Three large ports of a vacuum chamber, in its door, floor and rear wall, are closed by bolted covers. Each needs a permanent, vacuum-tight seat for its cover.

- Apart from the seal, ports follow JIS B 2290 size 150: bore 150, cover 235 across, eight M10 bolts on a 210 circle, the first 22.5 degrees off the horizontal.
- Covers are flat on the sealing side and 12 thick. Their bolts are M10 x 25.
- Seal: an O-ring of 160 bore and 5 cord.
- The plates behind are of 304, 15 thick (floor, rear wall) and 22 (door), each with a 150 bore.
- On the door, the seat stands in a 235.6 hole in a water jacket 10 thick. The cover must lie clear above the jacket.
- Under vacuum the air presses each cover on with 0.1013 x 165² x π / 4 = 2.2 kN.
- CF4 and oxygen plasma inside.
- Needed: 36 a year.

Since the covers are flat, the ring must carry both the O-ring's groove and the bolts' threads. I turn it from 304, which welds to the chamber's plates, and cut face and groove in one setting so that they run parallel.

It is 20 thick. The bolts reach 25 - 12 = 13 into it, so all the thread lies in the ring and none in the chamber's wall. On the door, the ring also lifts the cover 10 above the water jacket.

The groove runs from 160 to 173 across. Its inner wall matches the O-ring's bore, because the outside air pushes the ring inward and it needs support there. The depth squeezes the 5 mm cord by about 22%.

The eight M10 holes go right through. They begin 200 across, well outside both the groove and the weld at the bore, so they cannot leak into the vacuum. One ring serves all three ports.

The model, in CadQuery:

```python
"""Port ring."""

import cadquery as cq

PORT_BORE = 150
PORT_D = 235
PORT_CIRCLE = 210
PORT_RING_T = 20
PORT_SEAL = (160, 5)


def groove_of(seal):
    """Inside, outside and depth of a face groove that squeezes the O-ring (bore, cord) by 23%."""
    bore, cord = seal
    return bore, bore + round(2.6 * cord, 1), round(0.77 * cord, 1)


bore, outside, deep = groove_of(PORT_SEAL)

ring = (
    cq.Workplane("XY")
    .circle(PORT_D / 2)
    .circle(PORT_BORE / 2)
    .extrude(PORT_RING_T)
    .faces(">Z")
    .workplane()
    .circle(outside / 2)
    .circle(bore / 2)
    .cutBlind(-deep)
    .polarArray(PORT_CIRCLE / 2, 22.5, 360, 8)
    .hole(10)
)

result = ring
```
